Each small wheel that presses the robot's track on to the glass runs on a fixed axle. The axle also ties an outer plate to the body, so it's held at both ends.

From the body's side wall, the outer plate's inner face is welded at 95.3 mm, and the axles' screws draw it in to 95 mm. Wall and plate have 5.5 mm holes on the axle's line. The wheel has two 608 bearings, 8 × 22 × 7 mm, at 35 to 42 and 50 to 57 mm; their inner rings are 12.5 mm across. One loose sleeve fills the space between them and another reaches from 57 to 95 mm. The inner rings must end up clamped, and the axle has to slip in between wall and plate.

On a frame's edge one wheel can carry the whole robot, 325 N. Wet outdoor duty. Yearly need: 1,200.

The bearings' bore limits the axle to 8 mm where the load is highest, so I choose a strong alloy, 7075-T6. With 325 N shared by the two bearings, the moment is about 6.5 N m, and 6,500 / 50 = 130 MPa. Yield is near 500 MPa, which leaves room for knocks.

From the wall to 35 mm the axle is 12 mm thick. That step is the shoulder for the first inner ring, and stays within the ring's 12.5 mm. Beyond it the axle measures 7.99 mm, so the bearings slip on by hand.

Its length is 94.7 mm, 0.3 mm less than the gap once drawn in, so the outer sleeve stands proud of its end. With that sleeve on, the set is 95 mm long and slips into the 95.3 mm between wall and plate. When the screw draws the plate up, the plate presses on the sleeve and clamps both rings against the shoulder.

Each end has an M5 thread 12 mm deep. The piece is turned from bar against a tailstock, then anodised.

The model, in FreeCAD:

```python
"""Road axle."""

import FreeCAD as App
import Part
from FreeCAD import Vector

PITCH = {3: 0.5, 4: 0.7, 5: 0.8, 6: 1, 8: 1.25, 9.73: 0.907, 16.66: 1.337, 18: 1}
BODY_Y = 190
ROAD_WEB = (35, 57)
PLATE_Y = 290
PLATE_T = 5
AXLE_L = PLATE_Y - PLATE_T - BODY_Y  # the plate is welded over gauge pins 0.3 longer, so that the road axles slip in, and their screws draw it up


def tapped(d, depth):
    """What a drill and a tap take out of a blind hole, from z = 0 down."""
    core, drilled = round((d - PITCH[d]) * 20) / 40, depth + 3 * PITCH[d]
    down = Vector(0, 0, -1)
    thread = Part.makeCylinder(d / 2, depth, Vector(0, 0, 0), down)
    drill = Part.makeCylinder(core, drilled - depth, Vector(0, 0, -depth), down)
    tip = Part.makeCone(core, 0, 0.6 * core, Vector(0, 0, -drilled), down)
    return thread.multiFuse([drill, tip])


ROAD_AXLE_L = AXLE_L - 0.3
AXLE_THREAD = 12

axle = Part.makeCylinder(6, ROAD_WEB[0])
axle = axle.fuse(Part.makeCylinder(3.995, ROAD_AXLE_L - ROAD_WEB[0], Vector(0, 0, ROAD_WEB[0]))).removeSplitter()
ends = [e for e in axle.Edges if min(abs(e.CenterOfMass.z), abs(e.CenterOfMass.z - ROAD_AXLE_L)) < 1e-4]
axle = axle.makeChamfer(0.4, ends)

hole = tapped(5, AXLE_THREAD)
axle = axle.cut(hole.translated(Vector(0, 0, ROAD_AXLE_L)))
axle = axle.cut(hole.rotated(Vector(0, 0, 0), Vector(1, 0, 0), 180))

result = axle
Part.show(result)
```
